The fixed part of a small drone motor joins its wound stator and two bearings to an arm. Heights are from the arm's face. Three M2 screws on a 9 mm circle come up through the arm and end 2 mm above it. The stator, with a 6.24 mm bore, is glued on between 3.7 and 7.7 mm. The bearings are 2 x 5 x 2.5 mm, one flush with each end of the piece, and the shaft pulls the lower one upwards with 4.8 N of thrust. A steel ring 18 mm across spins at up to 36,000 rpm with its lower edge at 2.9 mm. Peak torque is 0.038 N m. Air must reach the windings from below. 1,200 a year.

At this speed the two bearings must be in line, so I turn the tube and both seats in one chucking, from 7075-T6. The seats are 4.99 mm for a light press. Between them the bore narrows to 4.2 mm, and that step takes the thrust from the lower bearing. The tube's wall is 0.6 mm at the upper seat.

A 6.8 mm hub ends at 3.7 mm and sets the stator's height. It just clears the screws, whose inner edges lie 3.5 mm from the axis. The glue joint carries the torque easily: 0.038 N m at 3.1 mm is 12 N over 78 mm².

The foot is a four-lobed star, milled out so that air passes between the lobes. Its 2 mm thickness gives the screws five turns of thread, and its lobes end 6.4 mm from the axis, inside the spinning ring. Any three of its four tapped holes match the arm.

CAD program (CadQuery, mm):

```python
"""Motor base."""

import cadquery as cq

M2 = 2
MOTOR_PCD = 9
BASE_T, BASE_LOBE_R, BASE_HUB_D, TUBE_D, TUBE_H = 2, 1.9, 6.8, 6.2, 7.7
BEARING_D = 5
BEARING_W = 2.5
BEARING_STEP_D = 4.2
BEARING_SEAT, SEAT_LEAD = BEARING_D - 0.01, (0.1, 0.3)  # N7; its lead-in, across and along
STATOR_Z = 3.7

slot = cq.Workplane("XY").slot2D(MOTOR_PCD + 2 * BASE_LOBE_R, 2 * BASE_LOBE_R).extrude(BASE_T)
star = (
    slot.union(slot.rotate((0, 0, 0), (0, 0, 1), 90))
    .edges("|Z")
    .filter(lambda e: e.Center().Length < MOTOR_PCD / 2)
    .fillet(2.5)
)

seat = (
    cq.Workplane("XZ")
    .polyline([
        (0, 0),
        (BEARING_SEAT / 2 + SEAT_LEAD[0], 0),
        (BEARING_SEAT / 2, SEAT_LEAD[1]),
        (BEARING_SEAT / 2, BEARING_W),
        (0, BEARING_W),
    ])
    .close()
    .revolve(360, (0, 0), (0, 1))
)

base = (
    star
    .union(cq.Workplane("XY").circle(BASE_HUB_D / 2).extrude(STATOR_Z))
    .union(cq.Workplane("XY").circle(TUBE_D / 2).extrude(TUBE_H))
    .faces(">Z").edges().chamfer(0.15)
    .faces(">Z").workplane(origin=(0, 0, TUBE_H)).hole(BEARING_STEP_D)
    .cut(seat)
    .cut(seat.mirror("XY").translate((0, 0, TUBE_H)))
    .faces("<Z").workplane(origin=(0, 0, 0))
    .polarArray(MOTOR_PCD / 2, 0, 360, 4)
    .hole(M2)
)

result = base
```
